Two of a toy quadcopter's four rotors turn anticlockwise, seen from above. Please design their propeller, 200,000 a year.

It must lift 46 g at about 4,050 rpm with no more than 6.8 mN m, and stand 4,800 rpm with 9 mN m. Rotor axes are 164 mm apart, and a guard's rim begins 84 mm from the axis.

Take the top end of the steel shaft as datum. The shaft is a hexagon, 3 mm across flats and 9 mm long, tapped M1.6 to a depth of 5.5 mm. The screw is M1.6 x 10 with a 3.2 mm head and a nylon locking patch. A fixed collar round the shaft ends 8.2 mm below datum, and a motor housing, between 10 and 26 mm from the axis, ends 7.8 mm below it. Blades will strike walls, furniture and fingers, and owners will change them at home.

A blade that hits furniture should bend and spring back, so I choose polypropylene, moulded in one piece with the hub.

Two blades reach 76 mm from the axis, which leaves 12 mm to the neighbouring disc. The chord is widest near the root, 24 mm in plan at a radius of 22 mm, and the blade lies at 19 degrees there and about 14 at the tip. By calculation this lifts 46 g for 6.4 mN m; a thrust test has to confirm it. The blade is about 1.5 mm thick at the hub, 1 mm where it is widest and 0.8 at the tip, with blunt 0.7 mm edges so that the melt fills them.

The hub is 8 mm across and 15.4 mm long. Its hexagon socket takes 7.7 mm of the shaft and carries the torque, so the screw only clamps. The screw's head is sunk, and 3.9 mm of thread engages. The hub also carries the blades high enough to pass about 6 mm above the motor housing.

The model, in CadQuery:

```python
"""Propeller CCW, from the top of its hub, 7.7 mm above the shaft's end. TOWER_Z1, HEX_Z and PROP_Z are heights in the craft."""

import math
import cadquery as cq

DRAFT = 0.6
PLAY = 0.2  # of the screw in its hole
WELL_D = 3.6
BUSH_PROUD = 0.2
TOWER_Z1 = 19.1
HEX_AF = 3
HEX_L = 9
HEX_Z = TOWER_Z1 + BUSH_PROUD
PROP_SCREW_D = 1.6
PROP_Z, PROP_R, PROP_HUB_D, PROP_HUB_H, PROP_SEAT = 36, 76, 8, 15.4, 1.6
BLADE_ROOT = [(0, 3.3, -3.3, -1, -2.8, 1.6), (7, 3.9, -5.6, -0.9, -3.8, 1.5), (14, 4.4, -12, -0.8, -6.3, 1.2), (22, 4.8, -19.5, -0.7, -9.2, 1)]
BLADE = [BLADE_ROOT[-1], (40, 5.1, -15, -0.7, -7.3, 0.9), (58, 5.1, -10.4, -0.9, -5.4, 0.85), (77, 4.8, -5.6, -1.2, -3.7, 0.8)]
BLADE_EDGE = 0.7  # blunt, so that the melt fills it
BLADE_CAMBER, TIP_L, TIP_W = 0.04, 6, 6.8


def peg(d, root, tip, draft=DRAFT):
    """A boss, pin or cored hole along z: d across at its tip, wider toward its root."""
    length = abs(tip - root)
    base = cq.Vector(0, 0, min(root, tip))
    radii = (d / 2 + length * math.tan(math.radians(draft)), d / 2)
    if draft:
        solid = cq.Solid.makeCone(*(radii if root < tip else radii[::-1]), length, base)
    else:
        solid = cq.Solid.makeCylinder(d / 2, length, base)
    return cq.Workplane(obj=solid).rotate((0, 0, 0), (0, 0, 1), 25)


def lead_in(d, z, way, size=0.3):
    """The chamfer at the mouth z of a bore that runs on in the way +1 or -1."""
    return peg(d - 0.1, z, z + way * (size + 0.05), 45)


def blade_section(row, hand):
    """A cambered plate with a round nose."""
    r, lead_y, trail_y, lead_z, trail_z, thick = row
    middle_y, middle_z = (lead_y + trail_y) / 2, (lead_z + trail_z) / 2 + BLADE_CAMBER * (lead_y - trail_y)
    upper, lower = [[(hand * y, z + side * t / 2) for y, z, t in ((lead_y, lead_z, BLADE_EDGE), (middle_y, middle_z, thick), (trail_y, trail_z, BLADE_EDGE))] for side in (1, -1)]
    nose = (hand * (lead_y + 0.4 * BLADE_EDGE), lead_z)
    return (
        cq.Workplane("YZ", origin=(r, 0, 0))
        .moveTo(*upper[0])
        .threePointArc(upper[1], upper[2])
        .lineTo(*lower[2])
        .threePointArc(lower[1], lower[0])
        .threePointArc(nose, upper[0])
        .wire()
        .val()
    )


hand = 1

root, outer = [cq.Solid.makeLoft([blade_section(row, hand) for row in rows]) for rows in (BLADE_ROOT, BLADE)]

# rounds the tip
tip_plane = cq.Workplane("XY", origin=(PROP_R - TIP_L, -hand * 0.9, 2))
tip = (
    tip_plane.rect(2 * TIP_L, 4 * TIP_W, centered=(False, True))
    .extrude(-10)
    .cut(cq.Workplane("XY", origin=(PROP_R - TIP_L, -hand * 0.9, 2)).ellipse(TIP_L, TIP_W).extrude(-10))
)
blade = cq.Workplane(obj=root).union(cq.Workplane(obj=outer)).cut(tip)

hex_socket = (
    cq.Workplane("XY", origin=(0, 0, -PROP_HUB_H))
    .polygon(6, (HEX_AF + 2 * 0.09) / math.cos(math.radians(30)))
    .extrude(HEX_Z + HEX_L - PROP_Z + PROP_HUB_H, taper=0.5)
)

result = (
    peg(PROP_HUB_D, -3.5, 0, draft=0)
    .edges(">Z")
    .fillet(0.6)
    .union(peg(PROP_HUB_D - 24 * math.tan(math.radians(DRAFT)), -3.5, -PROP_HUB_H))
    .union(blade)
    .union(blade.rotate((0, 0, 0), (0, 0, 1), 180))
    .cut(peg(WELL_D, 0, -PROP_SEAT))
    .cut(peg(PROP_SCREW_D + PLAY, -PROP_SEAT, HEX_Z + HEX_L - PROP_Z, draft=0))
    .cut(hex_socket)
    .cut(lead_in(HEX_AF + 0.1, -PROP_HUB_H, 1, 0.6))
)
```
